Design the cap that closes the foot of an aquarium filter's canister. The owner opens it with a thumb to take out the foam. 100,000 a year, under water.

Zero is the joint with the canister, at the body's centre, y to the back. The body's outline there is 56 mm wide and runs from y −23.5 to 15.5, with a thumb recess in the front of radius 14.5, centred at y −33. The canister's wall stands 0.7 mm inside this outline. Its skirt goes 4 mm down into the cap, 1.4 mm inside the body's outline. It has a ramped barb, 6 mm wide, in front and a square hook, 10 mm wide, behind. Both work from 1.4 mm below the joint and stand 0.5 mm past the cap's inner face.

The foam must stand 4 mm above the joint with water free to spread under it. The tank's glass is at y 24, and the cap should lean on it to keep the filter upright. Stay within 10 mm below the joint.

The square hook behind cannot slip and the ramped barb in front can, so the cap hinges on at the back and clicks in at the front. Each meets a window through the 1.25 mm wall. Two side pins in the mould form the windows from outside.

A tab 1.4 mm thick fills the thumb recess. Pushing it down frees the front, and three low ribs on it give a wet thumb some grip.

Inside, four ribs 11 mm apart rise from the floor to 4 mm above the joint. They carry the foam and leave channels for the water. They are 1.25 mm thick, 78% of the 1.6 mm floor. That is over the usual 50 to 60%, so faint sink marks may show underneath, where the owner seldom looks.

Two bumpers, 28 mm apart, reach back to y 24 and meet the glass. Two of them also stop the filter from twisting.

ABS has the give that the snap needs. The cap is 7.5 mm deep.

The part in CadQuery (millimetres):

```python
"""Bottom cap. z = 0 is its rim. It hooks on at the back, and the thumb tab frees the front."""

from math import radians, tan
import cadquery as cq

WIDTH, DEPTH, SIDE_R, CORNER_R = 56, 31, 40, 3
CAP_H = 7.5
WALL = 1.6
DRAFT = 0.8
PLAY = 0.15
RUN = 0.2
MARK_DRAFT = 30  # flanks of the tab's ribs
CAP_CATCH = (6, 0.5, 35)
CAP_HOOK = (10, 0.5, 35)
CATCH_ROOT = 0.5
CATCH_LAND = 0.3
EAR_Y = 21
FOOT_REACH = 8
SCOOP_R, SCOOP_DEPTH = 14.5, 5
CAP_WALL, CAP_EDGE_R, TAB_T = 1.25, 1.5, 1.4
TAB_RIBS, TAB_RIB_W, TAB_RIB_H = [(0.8, 17), (2.4, 13), (4, 6)], 0.9, 0.4  # each: from the front edge, length
SPONGE_Z = 4
CAP_RIBS, CAP_RIB_PITCH, CAP_RIB_L = 4, 11, 22
BUMPER_PITCH, BUMPER_H = 28, 5.5
CUP_CROWN = 3
GLASS_Y = EAR_Y + CUP_CROWN  # with the filter's suction cups pressed flat on it
SCOOP_Y = -DEPTH / 2 - FOOT_REACH + SCOOP_DEPTH - SCOOP_R
CAP_FRONT = cq.Location((0, SCOOP_Y + SCOOP_R + CAP_WALL, -TAB_T), (0, 0, 180))
CAP_BACK = cq.Location((0, DEPTH / 2 - CAP_WALL, -TAB_T))


def plan(inset, reach=0):
    """The body's outline, moved in by inset, its front drawn forward by reach."""
    outline = cq.Sketch().push([(0, -reach / 2)]).rect(2 * WIDTH, DEPTH + reach - 2 * inset).reset()
    for side in (1, -1):
        centre = cq.Location((side * (SIDE_R - WIDTH / 2), 0, 0), (0, 0, 90))
        outline = outline.push([centre]).circle(SIDE_R - inset, mode="i").reset()
    return outline.vertices().fillet(CORNER_R - inset).reset()


def catch_window(length, depth, ramp, reach=2 * WALL):
    """The window for a barb of this length, depth and ramp; its top edge is at z = 0."""
    height = 2 * depth / tan(radians(ramp)) + CATCH_LAND + RUN
    return (
        cq.Workplane("XY")
        .box(length + 4 * PLAY, reach, height, centered=(True, False, False))
        .translate((0, -CATCH_ROOT, -height))
        .val()
    )


def cap_plan(inset):
    return plan(inset, FOOT_REACH).push([(0, SCOOP_Y)]).circle(SCOOP_R + inset, mode="s").reset()


def cap_room():
    return cq.Workplane("XY").placeSketch(cap_plan(CAP_WALL)).extrude(WALL - CAP_H, taper=DRAFT)


front = -DEPTH / 2 - FOOT_REACH
scoop_corners = cq.selectors.BoxSelector((-SCOOP_R, front - 1, -1), (SCOOP_R, front + 1, 1))
outline = cap_plan(0).vertices(scoop_corners).fillet(CORNER_R).reset()
cap = (
    cq.Workplane("XY")
    .placeSketch(outline)
    .extrude(-CAP_H, taper=DRAFT)
    .faces("<Z")
    .edges()
    .fillet(CAP_EDGE_R)
)

# thumb tab over the scoop
tab = (
    cq.Workplane("XY")
    .center(0, front + SCOOP_DEPTH)
    .rect(2 * SCOOP_R, 2 * SCOOP_DEPTH)
    .extrude(-TAB_T, taper=DRAFT)
)
cap = cap.union(tab)
for back, length in TAB_RIBS:
    rib = (
        cq.Workplane("XY")
        .center(0, front + back)
        .slot2D(length, TAB_RIB_W)
        .extrude(TAB_RIB_H, taper=MARK_DRAFT)
    )
    cap = cap.union(rib)

# bumpers meet the glass and keep the filter upright
bumpers = (
    cq.Workplane("XY")
    .center(0, GLASS_Y / 2)
    .rarray(BUMPER_PITCH, 1, 2, 1)
    .slot2D(GLASS_Y, WALL, 90)
    .extrude(-BUMPER_H, taper=DRAFT)
)
cap = (
    cap.union(bumpers)
    .cut(cap_room())
    .cut(cq.Workplane(obj=catch_window(*CAP_CATCH).moved(CAP_FRONT)))
    .cut(cq.Workplane(obj=catch_window(*CAP_HOOK).moved(CAP_BACK)))
)

# ribs that lift the sponge
sponge_ribs = (
    cq.Workplane("XY")
    .workplane(offset=WALL - CAP_H)
    .rarray(CAP_RIB_PITCH, 1, CAP_RIBS, 1)
    .rect(CAP_WALL, CAP_RIB_L)
    .extrude(CAP_H - WALL + SPONGE_Z, taper=DRAFT)
)

result = cap.union(sponge_ribs)
```
